A robot wrist has two short cross shafts, each with a bevel gear on its inner end and a spur gear on its outer end. One sleeve design should carry both, two per robot, 600 a year.

Distances run outward along the shaft from the bevel gears' apex. The bevel gear's hub ends at 27, the spur gear's begins at 68, and a Ø12 shaft runs on ball bearings 12 × 24 × 6, one close to each gear, at up to 2,950 rpm.

Each sleeve sits in an aluminium casting with a Ø34 bore up to a face at 42 and must stay tight when 45 K warmer. Outside that face the first place puts a bearing of 40 mm bore on the sleeve, at 51 to 58, which helps to carry the hand with up to 2 kN across, and beside it, at 58 to 65, a lip seal for Ø40. The second place has a plain Ø40.05 bore there.

With both gears' positions given, the sleeve runs from 27 to 68 and has a bearing seat flush with each end, which puts the bearings as close to the gears as they go. Between the seats the bore is Ø20, leaving a 2 mm shoulder for each outer ring.

Outside, Ø34.04 is pressed into the casting and a step to Ø40.01 stops at its face. The 0.04 of press loses about 0.017 when 45 K warmer, since aluminium grows more than steel. The Ø40 part takes the large bearing and the seal in one place and slips into the plain bore in the other, so one shape does for both.

The 2 kN acts 12.5 mm from the casting: 25 Nm on a Ø34/Ø20 section is about 7 MPa. C45, turned from bar with ground seats, is plenty for that, but at about 200 HB it is too soft for the seal, whose lip rubs on it as the hand turns and would wear a groove. Before the sleeve is made, its drawing must call for the Ø40 part to be induction-hardened to at least 45 HRC from 58 to 65, ahead of grinding. The inner seat is ground to 24.02, because pressing the sleeve in closes it a little.

The model, in build123d:

```python
"""Bearing sleeve."""

import math
from collections import namedtuple
from build123d import *

X, Y, Z = Vector(1, 0, 0), Vector(0, 1, 0), Vector(0, 0, 1)
STANDING = (Align.CENTER, Align.CENTER, Align.MIN)
HANGING = (Align.CENTER, Align.CENTER, Align.MAX)
Turned = namedtuple("Turned", "outside inside grooves mouth recesses", defaults=((), (), None, ()))  # steps, grooves and a bore's recesses are (diameter, from, to) along z; mouth: a bore's wider chamfer
Seat = namedtuple("Seat", "floor up d height void fit", defaults=(0, False))  # a round cut standing on its floor; void: open already
Flat = namedtuple("Flat", "floor up width length height")  # a faced rectangle with corners of FLAT_CORNER
Key = namedtuple("Key", "width height length in_shaft in_hub")  # DIN 6885 A
Gear = namedtuple("Gear", "module teeth start end")
Mitre = namedtuple("Mitre", "module teeth face bore hub_d back key tight", defaults=(0,))  # tight: off the bore
Ring = namedtuple("Ring", "bore outside width")
LEAD = 0.5  # lead-in chamfer of every spigot, shaft and seat
TIGHT = 0.04
SNUG = 0.01
SHRUNK = 0.02  # off the bore of each gear on the cross shafts, which is warmed to go on: the fit holds 40 Nm against 4.7 at peak, so that no reversal reaches a key
FLAT_CORNER = 10


def frame(origin=(0, 0, 0), up=Z, turn=0):
    """A place whose z is up; its x is the product's x, or y where up leans toward x."""
    return Location(Plane(origin, x_dir=Y if abs(up.X) > 0.5 else X, z_dir=up)) * Rot(0, 0, turn)


def pilot_depth(holes):
    """A blind thread is drilled three pitches deeper than it is tapped."""
    return holes.depth + (0 if holes.through else 3 * holes.pitch)


KEY_4 = Key(4, 4, 14, 2.5, 1.8)
B_6901 = Ring(12, 24, 6)
B_6808 = Ring(40, 52, 7)
SMALL_MITRE = Mitre(1.5, 20, 6, 12, 22, 27, KEY_4, SHRUNK)
HEAD_HALF = 42
SLEEVE_NOSE = 34
GEAR_FACE = 65
TRANSFER = Gear(1.5, 24, GEAR_FACE + 4, GEAR_FACE + 14)
SLEEVE_TO = TRANSFER.start - 1
SLEEVE = Turned([(SLEEVE_NOSE + TIGHT, SMALL_MITRE.back, HEAD_HALF), (B_6808.bore + SNUG, HEAD_HALF, SLEEVE_TO)],
                [(B_6901.outside + 2 * SNUG, SMALL_MITRE.back, SMALL_MITRE.back + B_6901.width), (20, SMALL_MITRE.back + B_6901.width, SLEEVE_TO - B_6901.width), (B_6901.outside, SLEEVE_TO - B_6901.width, SLEEVE_TO)])


def tangents(circles):
    """For each circle of an outline: where the outline meets it, its middle there, and where it leaves."""
    runs = []
    for (x0, y0, r0), (x1, y1, r1) in zip(circles, [*circles[1:], circles[0]]):
        out = math.atan2(y1 - y0, x1 - x0) - math.acos((r0 - r1) / math.hypot(x1 - x0, y1 - y0))
        runs.append(out)
    arcs = []
    for k, (x, y, r) in enumerate(circles):
        first, last = runs[k - 1], runs[k]
        sweep = (last - first) % math.tau if r > 0 else -((first - last) % math.tau)
        arcs.append([(x + r * math.cos(a), y + r * math.sin(a)) for a in (first, first + sweep / 2, last)])
    return arcs


def outline(circles, plane=Plane.XY):
    arcs = tangents(circles)
    with BuildSketch(plane) as sketch:
        with BuildLine():
            for arc, following in zip(arcs, [*arcs[1:], arcs[0]]):
                ThreePointArc(*arc)
                Line(arc[2], following[0])
        make_face()
    return sketch.sketch


def polygon(points, plane=Plane.XY, radius=0):
    with BuildSketch(plane) as sketch:
        turning = sum(a[0] * b[1] - a[1] * b[0] for a, b in zip(points, [*points[1:], points[0]]))
        Polygon(*(points if turning > 0 else points[::-1]), align=None)
        if radius:
            fillet(sketch.vertices(), radius)
    return sketch.sketch


def oblong(x, y, width, height, radius):
    """A rectangle with round corners, as an outline."""
    return [(x + u * (width / 2 - radius), y + v * (height / 2 - radius), radius) for u, v in ((-1, -1), (1, -1), (1, 1), (-1, 1))]


def stepped(steps, inward, most=LEAD):
    """The edge of turned steps as (radius, z), with a lead-in on every outer corner."""
    points, way = [], -1 if inward else 1
    for k, (d, start, end) in enumerate(steps):
        for z, other, along in ((start, k - 1, 1), (end, k + 1, -1)):
            drop = way * (d - steps[other][0]) / 2 if 0 <= other < len(steps) else 2 * most
            lead = min(most, drop / 2, (end - start) / 3)
            corner = [(d / 2 - way * lead, z), (d / 2, z + along * lead)] if lead > 0.2 else [(d / 2, z)]
            points += corner[::along]
    return points


def turn(shape, axis=Axis.Z):
    """Revolves a turned shape, with its bores and grooves."""
    plane = Plane.XZ if axis == Axis.Z else Plane.YX
    start, end = shape.outside[0][1], shape.outside[-1][2]
    inside = stepped(shape.inside, True, shape.mouth or LEAD) if shape.inside else [(0, start), (0, end)]
    if shape.inside and shape.inside[-1][2] < end:
        d, _, floor = shape.inside[-1]
        inside = [*inside[:-2], (d / 2, floor), (0, floor), (0, end)]
    revolve(polygon([*stepped(shape.outside, False), *inside[::-1]], plane), axis)
    for d, a, b in shape.grooves:
        crown = max(step[0] for step in shape.outside if step[1] < b and step[2] > a) / 2 + 0.01
        revolve(polygon([(d / 2, a), (crown, a), (crown, b), (d / 2, b)], plane), axis, mode=Mode.SUBTRACT)
    for d, a, b in shape.recesses:
        revolve(polygon([(0, a), (d / 2, a), (d / 2, b), (0, b)], plane), axis, mode=Mode.SUBTRACT)


def machine(*cuts):
    """Takes away faces, seats and holes."""
    for cut in cuts:
        if isinstance(cut, Flat):
            extrude(outline(oblong(0, 0, cut.width, cut.length, FLAT_CORNER), Plane(frame(cut.floor, cut.up))), cut.height, mode=Mode.SUBTRACT)
        elif isinstance(cut, Seat):
            with Locations(frame(cut.floor, cut.up)):
                Cylinder(cut.d / 2, cut.height, align=STANDING, mode=Mode.SUBTRACT)
                if cut.fit:
                    with Locations((0, 0, cut.height)):
                        Cone(cut.d / 2, cut.d / 2 + LEAD, LEAD, align=HANGING, mode=Mode.SUBTRACT)
        else:
            with Locations(*[frame(spot, cut.up) for spot in cut.spots]):
                Cylinder(cut.d / 2, cut.depth, align=HANGING, mode=Mode.SUBTRACT)
                if cut.how == "tap" and not cut.through:
                    Cylinder((cut.d - cut.pitch) / 2, pilot_depth(cut), align=HANGING, mode=Mode.SUBTRACT)
                if cut.sink:
                    Cylinder(cut.sink[0] / 2, 2 * cut.sink[1], mode=Mode.SUBTRACT)


def turned(shape, *cuts):
    with BuildPart() as part:
        turn(shape)
        machine(*cuts)
    return part.part


result = turned(SLEEVE)
```
